This body joins two in-line 316L tube ends, 6.35 mm with a 4.6 mm bore, in a welded purge branch for argon, helium, nitrogen or oxygen at up to 17.2 bar, and its walls must bear 241 bar; the tubes end 15 mm either side of the stem's axis, which crosses theirs at right angles. Along the stem from the tubes' axis, a plastic seat ring with a 4.6 mm bore stands at 16.5 mm, 9.6 mm wide up to a shoulder at 18.3 mm and 9.1 mm above it; two stacked 22.5 mm domed foils need a rim support at 19 mm round a 20 mm opening, and an M26×1 nut, reaching down to 12.5 mm, clamps them with 9.6 kN through a bonnet whose 24.5 mm flange starts at 21.4 mm. The gas may meet no thread, rubber or metal rougher than Ra 0.4 µm, joints are helium tested, and we build 1,000 a year for −26 to 74 °C.

Gas must rise through the seat and return beside it, through passages that a drill can reach from outside. I turn and mill the body from 316L, which welds to the tubes, and electropolish it.

- **Passages:** a 4.6 mm throat runs from the seat down to one port. A 4 mm hole, 7.8 mm off the axis, leads to the other. It fits the 4.4 mm gap between the seat's wall and the 20 mm room. The second port stops about 2 mm short of the throat.
- **Seat pocket:** 9.6 mm wide, in a 0.8 mm wall whose edge is staked in to 9.1 mm over the ring's shoulder. That holds the ring without a thread.
- **Top:** it ends at 21 mm, 0.4 mm below the bonnet's flange, so the full clamping force reaches the foils. The M26×1 thread is outside their seal. Inside it, the 2.4 mm wall round the 20 mm room sees about 100 MPa at 241 bar.
- **Weld lips:** each has the tube's own section and stands in a groove 1.5 mm deep, so both sides melt alike and leave no crevice.
- **Outside:** 30 mm square, with corners turned to 37 mm.

The model, in build123d:

```python
"""Valve body. The ports lie along x: the line's side leads to the seat, the purge side to the offset passage."""

from collections import namedtuple
from math import radians, tan
from build123d import *

Thread = namedtuple("Thread", "d pitch lo hi relief", defaults=[None])
BRANCH_D = 6.35
BRANCH_BORE = 4.6
MOAT, MOAT_DEPTH = 2.2, 1.5  # width and depth of the groove round each weld lip
VALVE_SQUARE = 30
VALVE_CORNERS = 37
VALVE_BACK = -11
VALVE_FRONT = 11
VALVE_THREAD = Thread(26, 1, 13, 21, 24.4)
VALVE_LEDGE, VALVE_FLOOR, VALVE_OFFSET, VALVE_OUTLET, LIP_D = 19, 17.5, 7.8, 4, 11.2
LINE_DEPTH, PURGE_DEPTH, THROAT_END = 14.5, 9.9, -2.5
DOME_D = 22.5
DOME_SPAN = 20
RING_D = 9.6
RING_NECK = 9.1
RING_Z = 16.5
RING_SHOULDER = VALVE_LEDGE - 0.7 - RING_Z


def half_section(*corners):
    """Sketch to revolve, through (diameter, z). A third number rounds that corner, or chamfers it if negative."""
    with BuildSketch(Plane.XZ) as sketch:
        Polygon(*[(d / 2, z) for d, z, *_ in corners], align=None)
        for d, z, size in (c for c in corners if len(c) == 3):
            corner = sketch.vertices().sort_by_distance((d / 2, z))[0]
            (fillet if size > 0 else chamfer)(corner, abs(size))
    return sketch.sketch.face()


def flats(across, z, height, count=2, turn=0):
    """What a cutter takes off to leave spanner flats."""
    with BuildPart() as cut:
        with Locations((0, 0, z)), PolarLocations(across / 2, count, turn):
            Box(10, across, height, align=(Align.MIN, Align.CENTER, Align.MIN))
    return cut.part


def drilled(d, depth):
    """A blind hole down from z = 0, with the point of a 140 degree drill."""
    with BuildPart() as hole:
        revolve(half_section((0, 0), (d, 0), (d, -depth), (0, -depth - d / 2 * tan(radians(20)))))
    return hole.part


def weld_port(d, bore, depth):
    """A passage whose mouth is a lip of the tube's own section, for a butt weld without a crevice."""
    with BuildPart() as port:
        revolve(half_section((0, 0), (d, 0), (d, -MOAT_DEPTH), (d + 2 * MOAT, -MOAT_DEPTH), (d + 2 * MOAT, 2), (0, 2)))
        add(drilled(bore, depth))
    return port.part


staked = True

t, half, shoulder = VALVE_THREAD, VALVE_SQUARE / 2, RING_Z + RING_SHOULDER
# A ring punch stakes the pocket's edge over the seat's shoulder
lip = [(LIP_D, VALVE_LEDGE - 0.4), (RING_D + 0.3, VALVE_LEDGE), (RING_NECK, VALVE_LEDGE), (RING_NECK, shoulder + 0.3),
       (RING_D, shoulder + 0.05)] if staked else [(LIP_D, VALVE_LEDGE), (RING_D, VALVE_LEDGE)]
with BuildPart() as body:
    revolve(half_section(
        (0, VALVE_BACK), (VALVE_SQUARE - 0.4, VALVE_BACK), (VALVE_CORNERS, VALVE_BACK + 2), (VALVE_CORNERS, VALVE_FRONT - 3),
        (VALVE_SQUARE - 0.4, VALVE_FRONT), (t.relief, VALVE_FRONT), (t.relief, t.lo), (t.d, t.lo), (t.d, t.hi, -0.7),
        (DOME_D + 0.2, t.hi), (DOME_D + 0.2, VALVE_LEDGE), (DOME_SPAN, VALVE_LEDGE), (DOME_SPAN, VALVE_FLOOR),
        (LIP_D, VALVE_FLOOR), *lip, (RING_D, RING_Z), (0, RING_Z)))
    add(flats(VALVE_SQUARE, VALVE_BACK, VALVE_FRONT - VALVE_BACK, 4), mode=Mode.SUBTRACT)
    with Locations((0, 0, RING_Z)):
        add(drilled(BRANCH_BORE, RING_Z - THROAT_END), mode=Mode.SUBTRACT)
    with Locations((VALVE_OFFSET, 0, VALVE_FLOOR)):
        add(drilled(VALVE_OUTLET, VALVE_FLOOR), mode=Mode.SUBTRACT)
    with Locations(Pos(-half, 0, 0) * Rot(0, -90, 0)):
        add(weld_port(BRANCH_D, BRANCH_BORE, LINE_DEPTH), mode=Mode.SUBTRACT)
    with Locations(Pos(half, 0, 0) * Rot(0, 90, 0)):
        add(weld_port(BRANCH_D, BRANCH_BORE, PURGE_DEPTH), mode=Mode.SUBTRACT)

result = body.part
```
